Six thousand springs a year are needed to make the sliding contact between a brass plug pin and a 4.0 mm lid socket. The spring lives in the pin's waist, 3.2 mm in diameter and 13.4 mm long, between a 3.7 mm head above and a 3.9 mm shank below. It passes up to 400 mA in damp, salty air, and each plug should slide in and out at 5 to 15 N over years of daily use.

The spring has to fill a small radial gap and still give, which calls for thin, strong strip. Mill-hardened beryllium copper, 0.2 thick, is stamped, rolled into a split sleeve and gold plated.

Two bands, 1.5 high, close on the 3.2 waist. They measure 3.6 outside, so the 3.7 head shelters them. Six leaves, 1 wide and 10 long, bow out to 4.5. At 13 long, the cage has 0.4 of float in the waist, which lets the leaves lengthen as they flatten.

The socket presses each leaf in by 0.25 and still leaves 0.2 between leaf and waist. Taken as a beam fixed at both ends, a leaf pushes with about 4.2 N. Six give 25 N, and with friction of 0.3 the plug slides at about 7.5 N.

Bending stress is 12 x 130,000 x 0.2 x 0.25 / 10² = 780 MPa. The bow adds to this, so a slight set at first use is possible and needs testing.

The model, in CadQuery:

```python
"""Contact cage. A lantern spring: bowed leaves between two split bands, which lie in the pin's waist, in the shelter of its head."""

import math

import cadquery as cq

WAIST_D = 3.2
LEAVES, LEAF_W, LEAF_L, STRIP_T, CAGE_L, CAGE_D, KNEE_R, SEAM = 6, 1, 10, 0.2, 13, 4.5, 4, 0.2


def cage_slots():
    """The room between the cage's leaves, and its seam."""
    slots = (
        cq.Workplane("XY", origin=(0, 0, (CAGE_L - LEAF_L) / 2))
        .circle(CAGE_D)
        .polarArray(CAGE_D / 2, 180 / LEAVES, 360, LEAVES)
        .rect(CAGE_D / 2, LEAF_W)
        .extrude(LEAF_L)
    )
    seam = cq.Workplane("XY").box(CAGE_D, SEAM, CAGE_L, centered=(False, True, False))
    return slots.union(seam)


band, r = (CAGE_L - LEAF_L) / 2, (WAIST_D + STRIP_T) / 2

# the bow's radius and centre, and the knee's centre, on the strip's middle line
belly = (CAGE_D - STRIP_T) / 2
bow_r = ((LEAF_L / 2) ** 2 + (belly - r) ** 2) / (2 * (belly - r))
bow_x = belly - bow_r
knee_x = r + KNEE_R
knee_drop = math.sqrt((bow_r + KNEE_R) ** 2 - (knee_x - bow_x) ** 2)
knee_z = CAGE_L / 2 - knee_drop


def lantern(offset):
    """A solid lantern, its skin at an offset from the strip's middle line."""
    share = (bow_r + offset) / (bow_r + KNEE_R)
    x = bow_x + share * (knee_x - bow_x)
    z = CAGE_L / 2 - share * knee_drop
    return (
        cq.Workplane("XZ")
        .lineTo(r + offset, 0)
        .lineTo(r + offset, knee_z)
        .tangentArcPoint((x, z), relative=False)
        .threePointArc((belly + offset, CAGE_L / 2), (x, CAGE_L - z))
        .tangentArcPoint((r + offset, CAGE_L - knee_z), relative=False)
        .lineTo(r + offset, CAGE_L)
        .lineTo(0, CAGE_L)
        .close()
        .revolve(360, (0, 0, 0), (0, 1, 0))
    )


cage = lantern(STRIP_T / 2).cut(lantern(-STRIP_T / 2)).cut(cage_slots())

result = cage
```
